Two transformers stand on a heat sink and must be held down on it. The same part carries two small chokes, because the sink has no room left for them.

Datum: the middle pillar; x to the right, y up.
- Three pillars with M4 threads at x = −81, 0 and 81, all of one height.
- Transformers of 0.8 kg centred at x = ±40.5. Their tops end 3 below the pillars' tops, and a sponge 20 wide fills that gap.
- Chokes of 0.2 kg at x = −57.5 and 23.5, y = 52, on the side facing the sink. Each core's face is 25 wide and 40.6 tall.
- Each choke is held by a saddle with two M4 screws at y = 23 and 81, driven from the sink's side.
- Van transport, knocks of 10 g.
- 60,000 a year.

One flat plate can do both jobs: a bar over the pillars and an ear for each choke. It is 3 mm 5052 aluminium, pierced, blanked and tumbled, with no bends.

The bar is 176 × 20. A 10 g knock throws a transformer against it with about 80 N midway between pillars 81 apart: 80 × 81 / 4 = 1,620 N mm on 20 × 3² / 6 = 30 mm³, or 54 N/mm². That is well within the alloy.

Each ear is 24 wide and reaches 88 up from the pillars' line, 7 past its upper screw. A pressed-in M4 nut needs 6.9 from its middle to the edge, or the edge bulges and the nut grips less; 6 would be 0.9 too little. The saddles' screws come from the sink's side, so their holes are 5.4 across for nuts pressed in from the front. The pillars' holes are 4.5. All corners are R3, including the inner ones where the ears meet the bar.

The model, in OpenSCAD:

```openscad
// Clamp bar.

$fn = 96;

CLEAR_M4 = 4.5;
CLINCH_HOLE = 5.4;
BOARD_R = 3;
TRANSFORMER_H = 414;
TRANSFORMER_X = -81;
TRANSFORMER_PITCH = 81;
CLAMP_BAR = [176, 20, 3];
TANK_ASIDE = 17;  // each choke stands so far to the left of its transformer's middle
TANK_H = 466;
SADDLE_SCREW_X = 29;
EAR_W = 24;
EAR_END = 7;  // a pressed-in M4 nut needs 6.9 from its middle to the edge

long = CLAMP_BAR[0];
wide = CLAMP_BAR[1];
thick = CLAMP_BAR[2];
eps = 0.01;

function row(middle, pitch, count) =
    [for (k = [0 : count - 1]) middle + pitch * (k - (count - 1) / 2)];

TANKS = [for (x = row(TRANSFORMER_X, TRANSFORMER_PITCH, 2)) x - TANK_ASIDE];

// Rounds the outer and the inner corners alike.
module rounded(r) {
    offset(r = r) offset(r = -2 * r) offset(delta = r) children();
}

module outline() {
    rounded(BOARD_R) {
        square([long, wide], center = true);
        for (x = TANKS)
            translate([x - TRANSFORMER_X - EAR_W / 2, 0])
                square([EAR_W, TANK_H + SADDLE_SCREW_X + EAR_END - TRANSFORMER_H]);
    }
}

module holes() {
    translate([-TRANSFORMER_X, -TRANSFORMER_H, -eps]) {
        // clamp pillars
        for (x = row(TRANSFORMER_X, TRANSFORMER_PITCH, 3))
            translate([x, TRANSFORMER_H, 0])
                cylinder(d = CLEAR_M4, h = thick + 2 * eps);

        // saddle screws
        for (x = TANKS, dh = [-SADDLE_SCREW_X, SADDLE_SCREW_X])
            translate([x, TANK_H + dh, 0])
                cylinder(d = CLINCH_HOLE, h = thick + 2 * eps);
    }
}

difference() {
    linear_extrude(height = thick) outline();
    holes();
}
```
